- The rear shell of a toy robot's head. It also clamps the head to its neck.
- Datum: the head's tilt axis, which runs front to back, where it crosses the seam with the face shell.
- Face shell: seam outline 52 mm wide over two flat ears, from 7 mm below to 36 mm above the datum. It has 4.4 mm screw bosses 17.8 mm to each side, 20.5 mm up, and a 5.4 mm peg on the axis that ends 5.0 mm behind the seam and takes a screw.
- Neck: an eye 10.4 mm round on that peg, from 0.8 to 5.2 mm behind the seam, on a 7.2 mm stem. The head tilts 11° each way and must hold by friction.
- Ear caps: 15.9 mm round, centred on the seam 14.5 mm up, with 17.5 mm flanges inside.
- Eye wires: two, 0.9 mm thick, come up from the torso through the chin, behind the neck's stem.
- A painted cap, 1.15 mm thick, is glued over the crown and should stand 0.6 mm proud.
- Loads: 0.34 N m twist, 25 N push. Yearly need: 100,000.

Holding the tilt is what shapes the inside. A screw well on the axis ends at the rear face of the neck's eye, 5.2 mm behind the seam. The face shell's peg stops 0.2 mm short of that, so tightening the screw squeezes the eye.

A slot in the chin, 10 mm wide, leaves room for the stem. It reaches 10 mm behind the seam, which leaves 3.4 mm behind the stem for the eyes' wires. At 11° the stem meets the slot's sides. A 0.34 N m twist then presses there with about 340/7 = 49 N, which the shell takes and not the clamp.

Two more wells sink the side screws. Each has a lip, 0.8 mm long, that reaches past the seam and centres the face shell's boss. Half of each 16 mm ear hole lies in this shell, so closing the head traps the flanges.

The shell is white ABS with 1.8 mm walls, pulled to the rear. Over the crown a seat 0.6 mm deep takes the painted cap, so no masking is needed.

The model, in CadQuery:

```python
"""Head back."""

import math
import cadquery as cq

WALL = 1.8
DRAFT = 1.0
PIN_DRAFT = 0.6  # ribs, bosses and bores
TRIM_SEAT = 0.6
FAR = 45  # beyond every shell
CLEAR_D = 2.4
WELL_D = 4.7
BOSS_D = 4.4
WELL_WALL, WELL_FLOOR, SPIGOT = 1.1, 1.5, 0.8
HEAD_TILT = 11
SHAFT_D = 7.2
HEAD_Y = -3
HEAD_HALF = ((28, 4.5, 24.5, 10, 2), (22, 2.2, 27.6, 14, 2.1), (14, -3.6, 33, 19.5, 2.2), (6, -7, 36, 22, 2.3))
HEAD = tuple((s * x, z0, z1, -y, y, n, n) for s in (-1, 1) for x, z0, z1, y, n in HEAD_HALF[::-s])
EAR_X, EAR_Z, EAR_D = 26, 14.5, 16
HEAD_CAP = [(0, 18.5), (12, 19, 4), (17.5, 30, 6), (18, 45)]
HEAD_SCREWS = [(-17.8, 20.5), (17.8, 20.5)]
NECK_EYE_T = 4.4


def rise(length, angle=DRAFT):
    return abs(length) * math.tan(math.radians(angle))


def section(row, slope, back_only):
    """A rounded outline at x = s, u0 to u1 in height and w0 to w1 along the pull; n0 and n1 say how square it is at u0 and u1."""
    s, u0, u1, w0, w1, n0, n1 = row
    middle, half, edges = (u0 + u1) / 2, (u1 - u0) / 2, []
    for high in (w1, w0):
        lean, fine = min(slope * abs(high), 0.6 * half), []
        for k in range(201):
            turn, power = k * math.pi / 200, 2 / (n1 if k < 100 else n0)
            up = math.sin(turn) ** power if 0 < k < 200 else 0
            across = math.copysign(abs(math.cos(turn)) ** power, math.cos(turn))
            fine.append(cq.Vector(s, high * up, middle + (half - lean * up) * across))
        run = [0]
        for a, b in zip(fine, fine[1:]):
            run.append(run[-1] + (b - a).Length)
        points = [fine[0]]
        for k in range(1, 14):
            d = run[-1] * k / 14
            i = sum(r <= d for r in run) - 1
            points.append(fine[i] + (fine[i + 1] - fine[i]) * ((d - run[i]) / (run[i + 1] - run[i])))
        points.append(fine[-1])
        ways = [cq.Vector(0, way * high, -lean).normalized() * (run[-1] / 14) for way in (1, -1)]
        edges.append(cq.Edge.makeSpline(points, tangents=ways, parameters=list(range(15)), scale=False))
    if back_only:
        edges = [edges[0], cq.Edge.makeLine(cq.Vector(s, 0, u0), cq.Vector(s, 0, u1))]
    return cq.Wire.assembleEdges(edges)


def even(rows, count):
    """Rows at even steps, on curves that pass through the given ones without overshoot."""
    steps = [math.hypot(b[0] - a[0], max(abs(v - u) for u, v in zip(a[1:5], b[1:5]))) for a, b in zip(rows, rows[1:])]
    rates = [[(v - u) / h for u, v in zip(a, b)] for a, b, h in zip(rows, rows[1:], steps)]
    slopes = [rates[0], *([2 * p * q / (p + q) if p * q > 0 else 0 for p, q in zip(a, b)] for a, b in zip(rates, rates[1:])), rates[-1]]
    out = []
    for i in range(count):
        d, k = i * sum(steps) / (count - 1), 0
        while k < len(steps) - 1 and d > steps[k]:
            d, k = d - steps[k], k + 1
        t, h = d / steps[k], steps[k]
        out.append([(1 + 2 * t) * (1 - t) ** 2 * a + t * (1 - t) ** 2 * h * p + t * t * (3 - 2 * t) * b + t * t * (t - 1) * h * q for a, b, p, q in zip(rows[k], rows[k + 1], slopes[k], slopes[k + 1])])
    return out


def skin(rows, inset=0, back_only=False, count=15):
    """A smooth body through rows (s, u0, u1, w0, w1, n0, n1), inset from its outer surface; back_only keeps the half behind the seam."""

    def slope(table, k, i):
        a, b = table[max(k - 1, 0)], table[min(k + 1, len(table) - 1)]
        return (b[i] - a[i]) / (b[0] - a[0])

    rows = [(r[0], *(r[i] + inset * math.hypot(1, slope(rows, k, i)) * (1 if i % 2 else -1) for i in range(1, 5)), *r[5:]) for k, r in enumerate(rows)]
    rows[0] = (rows[0][0] - inset / 2, *rows[0][1:])
    rows[-1] = (rows[-1][0] + inset / 2, *rows[-1][1:])
    rows = even(rows, count)
    steep = [min(math.hypot(1, max(abs(slope(rows, k, 1)), abs(slope(rows, k, 2)))), 4) for k in range(count)]
    wires = [section(row, rise(k, 1.5 * DRAFT), back_only) for row, k in zip(rows, steep)]
    return cq.Workplane(obj=cq.Solid.makeLoft(wires))


def spun(at, *profile):
    """A body of revolution along Y through at = (x, z), from (radius, y) pairs."""
    return (
        cq.Workplane("XY", origin=(at[0], 0, at[1]))
        .polyline([(0, profile[0][1]), *profile, (0, profile[-1][1])])
        .close()
        .revolve(360, (0, 0), (0, 1))
    )


def peg(at, d, tip, root, draft=PIN_DRAFT):
    """A boss or core pin of diameter d at its tip."""
    return spun(at, (d / 2, tip), (d / 2 + rise(root - tip, draft), root))


def screw_well(at, seat=0, spigot=SPIGOT):
    """The tube in which a screw's head sinks, and its stepped hole. A lip at its tip centres the boss of the other shell."""
    floor, tip = seat + WELL_FLOOR, seat - spigot
    lip = [(BOSS_D / 2 + 0.3, tip - 0.1), (BOSS_D / 2 + 0.05, seat), (CLEAR_D / 2, seat)] if spigot else [(CLEAR_D / 2, seat - 0.1)]
    tube = peg(at, WELL_D + 2 * WELL_WALL, tip, FAR)
    hole = spun(at, *lip, (CLEAR_D / 2, floor), (WELL_D / 2, floor), (WELL_D / 2 + rise(FAR - floor, PIN_DRAFT), FAR))
    return tube, hole


def head_form(inset):
    sides = (
        cq.Workplane("ZX", origin=(0, -1, 0))
        .rect(2 * (FAR - inset), 2 * (EAR_X - inset))
        .extrude(FAR + 1, taper=DRAFT)
    )
    return skin(HEAD, inset, back_only=True).intersect(sides)


def neck_slot():
    stop = SHAFT_D / 2 / math.cos(math.radians(HEAD_TILT)) + rise(HEAD[3][1], HEAD_TILT)  # the neck meets the slot's sides at full tilt
    spread = rise(11, PIN_DRAFT)
    return (
        cq.Workplane("ZX", origin=(0, -1, (-12 - 3.4) / 2))
        .rect(12 - 3.4 + 2 * spread, 2 * (stop + spread))
        .extrude(11, taper=PIN_DRAFT)
    )


def cap_patch(margin):
    right = [c[:2] for c in HEAD_CAP]
    left = [(-x, z) for x, z in right[:0:-1]]
    patch = (
        cq.Workplane("XZ", origin=(0, FAR, 0))
        .polyline(right + left)
        .close()
        .offset2D(margin, "intersection")
        .extrude(2 * FAR)
    )
    for x, z, radius in HEAD_CAP[1:3]:
        patch = (
            patch.edges("|Y")
            .filter(lambda e: math.hypot(abs(e.Center().x) - x, e.Center().z - z) < 1)
            .fillet(radius + margin)
        )
    return patch


eye = -HEAD_Y  # middle of the neck's eye

ears = (
    cq.Workplane("YZ", origin=(EAR_X - 3, 0, EAR_Z))
    .circle(EAR_D / 2)
    .extrude(FAR - EAR_X + 3)
)
half = (
    head_form(0)
    .cut(head_form(WALL))
    .cut(ears)
    .cut(ears.mirror("YZ"))
    .cut(neck_slot())
)

# screw wells reach into the wall, and their lips pass the seam
wells = [screw_well(at) for at in HEAD_SCREWS] + [screw_well((0, 0), eye + NECK_EYE_T / 2, 0)]
room = head_form(WALL / 2).union(cq.Workplane("XY").box(44, 2, 9).translate((0, -1, 20.5)))
for tube, _ in wells:
    half = half.union(tube.intersect(room))
for _, hole in wells:
    half = half.cut(hole)

# seat of the cap
half = half.cut(cap_patch(0.1).cut(skin(HEAD, TRIM_SEAT)))

result = half
```
